The robot's end covers taper to thin tips on the flanks, and these spring outward unless something holds them. I need the small piece that ties each tip to the chassis.

Take the M5 thread in the chassis as datum. The tip's edge passes 26 mm from it, raked by 22°, and the cover runs on from there, flat inside and free up to 78 mm from the thread, where the lens of a corner light is bonded in. The cover's lower edge is 17 mm below the thread. The chassis face lies 4.15 mm behind the plane of the cover's inside.

A second cover later slides over the thread with its inside in that same plane, so nothing may stand proud of it. The tip must show no mark outside. Each robot has four, so 12,000 a year. The only load is the tip's own spring and a passing knock.

Twelve thousand identical flat pieces are press work: blanked and pierced in one stroke from 4 mm DC01, then countersunk, tumbled and zinc-plated. The 4 mm fills the space between the cover and the chassis face, but for 0.15 mm of adhesive.

The tab is 82 x 28 mm. The screw hole sits 12 mm from one end, which leaves 70 mm toward the cover. The cover's edge takes the first 26 mm, so about 44 mm lie behind the tip. That gives some 1,200 mm² of bond, without a mark outside. At 28 mm high it stays 3 mm above the cover's lower edge.

With 0.15 mm to the second cover, only a countersunk head will do. The 11.2 mm countersink is 2.9 mm deep and leaves about 1 mm of straight hole below it. Corners are rounded to 5 mm.

CAD program (FreeCAD, mm):

```python
"""Wing tab. Bonded inside an end cover's tip; its screw lies under the second cover.

The origin is on the thread's axis in the tab's outer face, 4 mm in front of the chassis face; X points toward the end cover, Z outward.
"""

import FreeCAD as App
import Part
from FreeCAD import Vector

WING_TAB = (82, 28, 4)
WING_EDGE = 12
CLEAR = {3: 3.4, 4: 4.5, 5: 5.5, 6: 6.6, 8: 9, 10: 11}
SUNK_HEAD = {5: 11.2, 10: 22.4}  # ISO 10642

length, height, thickness = WING_TAB
tab = Part.makeBox(length, height, thickness, Vector(-WING_EDGE, -height / 2, -thickness))
corners = [e for e in tab.Edges if e.BoundBox.ZLength > thickness / 2]
tab = tab.makeFillet(5, corners)

hole_radius = CLEAR[5] / 2
sink_radius = SUNK_HEAD[5] / 2
down = Vector(0, 0, -1)
hole = Part.makeCylinder(hole_radius, thickness + 2, Vector(0, 0, 1), down)
sink = Part.makeCone(sink_radius, hole_radius, sink_radius - hole_radius, Vector(0, 0, 0), down)
tab = tab.cut(hole).cut(sink)

result = tab
Part.show(result)
```
